The rear brake pedal of a sport motorcycle turns about the footpeg's axis on a lined bush, 23 mm outside and 16.5 mm long, with a 30 x 1.5 mm flange outward. Hub and flange run between faces 17.2 mm apart with 0.2 mm of float. Datum is the hub's inner face. The cylinder's pushrod runs 29.6 mm inboard of it, moved by a separate swivelling post in two bushes, each 12 mm outside and 12 mm long with a 1 mm flange. The carrier plate's end, 13.5 mm in radius about the axis, begins 1.5 mm inboard. The toe gives 350 N on an M6-tapped toe piece, 110 to 125 mm forward in two places. The pushrod needs 1.4 kN or more, and 8 mm of stroke within 20 degrees. An M4 screw for the brake-light switch also fixes to the pedal. Make 600 a year.

The rear arm settles the leverage, and the nearer toe hole, 111 mm out, settles the rear arm. An arm of 30.2 mm would give the pushrod only 350 × 111 / 30.2 = 1.29 kN from that hole, which is 0.11 kN short. The post's hole and boss therefore sit 27.5 mm from the axis: that gives 350 × 111 / 27.5 = 1.41 kN from the nearer hole and 350 × 124 / 27.5 = 1.58 kN from the farther one, and 18 degrees of pedal moves the pushrod about 8.5 mm.

The pushrod is far inboard, so the post overhangs and needs a long bearing. Its boss is 26 mm long, with a bush in each end, and reaches in beside the carrier. Its 10 mm radius leaves 27.5 − 10 − 13.5 = 4 mm to the carrier's rounded end. The rear arm is as thick as the hub, 15.5 mm, to carry the boss's load.

The pedal is milled from 6061-T6 plate and anodised, with the bush seats masked. The toe arm is 8 mm thick and bowed, about 21 mm wide at the M4 hole. Bending there is 350 N × 74 mm = 26 N·m, or about 44 MPa, against a yield of 276 MPa. The toe holes, at 124 and 111 mm, are countersunk from the inner face.

The part in CadQuery (millimetres):

```python
"""Brake lever. The origin is on the pivot's axis at the toe arm's inner face, 7.5 mm outboard of the hub's inner face; the outer face is up."""

import math
from itertools import pairwise
import cadquery as cq

M6_CLEAR = 6.6
M6_SINK = 13.5
LEVER_T, LEVER_EDGE, HUB_R, HUB_BOSS_R, HUB_L = 8, 1.5, 16, 15, 15.5
BRAKE_TOE_HOLES = [(-124, 0), (-111, -9)]
POST_HOLE, POST_BOSS_R, POST_BOSS_L = (26.9, 5.9), 10, 26  # 27.5 mm from the axis, for 1.4 kN from the nearer toe hole too; the boss reaches in beside the carrier, to bear the overhung post
ANCHOR_HOLE = (-50, -23)  # M4, for the screw that holds the switch spring, which passes under the carrier
BRAKE_OUTLINE = [(0, 0, HUB_R), (-66, 53, -67), (*BRAKE_TOE_HOLES[0], 10), (-60, 70, 104), (*POST_HOLE, POST_BOSS_R + 1)]
BRAKE_BOSS = [(0, 0, HUB_BOSS_R), (*POST_HOLE, POST_BOSS_R)]  # the rear arm is as thick as the hub, not cranked
BUSH_BORE = 20
BUSH_D = 23
POST_BUSH_BORE = 10
POST_BUSH_D = 12
BUSH_WALL, POST_BUSH_WALL = (BUSH_D - BUSH_BORE) / 2, (POST_BUSH_D - POST_BUSH_BORE) / 2


def outline(circles):
    """The closed wire of a belt laid round the circles."""
    spans = []
    for (x0, y0, r0), (x1, y1, r1) in pairwise([*circles, circles[0]]):
        heading = math.atan2(y1 - y0, x1 - x0) - math.asin((r1 - r0) / math.hypot(x1 - x0, y1 - y0))
        ox, oy = math.sin(heading), -math.cos(heading)
        spans.append(((x0 + ox * r0, y0 + oy * r0), (x1 + ox * r1, y1 + oy * r1)))
    belt = cq.Workplane("XY").moveTo(*spans[0][0])
    for (_, b), (c, _) in pairwise([*spans, spans[0]]):
        belt = belt.lineTo(*b).tangentArcPoint(c, relative=False)
    return belt.close()


def facing_down(x, y, z):
    """A workplane at the point, for holes sunk from below."""
    return cq.Workplane(cq.Plane(origin=(x, y, z), xDir=(1, 0, 0), normal=(0, 0, -1)))


top = cq.Workplane("XY", origin=(0, 0, LEVER_T))

lever = (
    outline(BRAKE_OUTLINE)
    .extrude(LEVER_T)
    .faces(">Z")
    .edges()
    .chamfer(LEVER_EDGE)
    .union(outline(BRAKE_BOSS).extrude(LEVER_T - HUB_L))
)
lever = lever.copyWorkplane(top).pushPoints([(0, 0)]).cskHole(BUSH_D, BUSH_D + 2 * BUSH_WALL, 90)
for x, y in BRAKE_TOE_HOLES:
    lever = lever.copyWorkplane(facing_down(x, y, 0)).pushPoints([(0, 0)]).cskHole(M6_CLEAR, M6_SINK, 90)

post_boss = (
    cq.Workplane("XY", origin=(*POST_HOLE, LEVER_T - POST_BOSS_L))
    .circle(POST_BOSS_R)
    .extrude(POST_BOSS_L - LEVER_T)
)
lever = (
    lever.union(post_boss)
    .copyWorkplane(top)
    .pushPoints([POST_HOLE])
    .cskHole(POST_BUSH_D, POST_BUSH_D + 2 * POST_BUSH_WALL, 90)
    .copyWorkplane(facing_down(*POST_HOLE, LEVER_T - POST_BOSS_L))
    .pushPoints([(0, 0)])
    .cskHole(POST_BUSH_D, POST_BUSH_D + 2 * POST_BUSH_WALL, 90)
    .copyWorkplane(top)
    .pushPoints([ANCHOR_HOLE])
    .hole(4)
)

result = lever.mirror("YZ")
```
